We need the marking for the top of a small model-aircraft servo. It goes into a sunk panel in the black nylon cover: 3.85 mm along the case, 7.4 mm across, 0.1 mm deep, with 0.45 mm corner radii. It must not stand proud or touch the panel's edge, where a finger would lift it. It carries no load, sees dry, dusty air and some handling, and goes on last. Yearly need: 200,000.

This is a flat marking that has to stay down in a shallow panel. Self-adhesive PET film suits it: it is thin, tough and cheap to kiss-cut on the roll with an etched flexible die. A steel-rule die is too coarse: its rule, about 0.7 mm thick, can't be bent to the 0.3 mm corners. The total thickness is 0.1 mm, which brings it flush with the cover.

I make it 3 × 7.1 mm. That leaves 0.15 mm at each side across the case and 0.85 mm in all along it, so a small placing error doesn't put an edge on the panel's step. Corners of 0.3 mm leave no sharp point to peel.

The model, in build123d:

```python
"""Label."""

from build123d import *

LABEL_L = 3
LABEL_W = 7.1
LABEL_T = 0.1
LABEL_R = 0.3

with BuildPart() as label:
    with BuildSketch():
        RectangleRounded(LABEL_L, LABEL_W, LABEL_R)
    extrude(amount=LABEL_T)

result = label.part
```
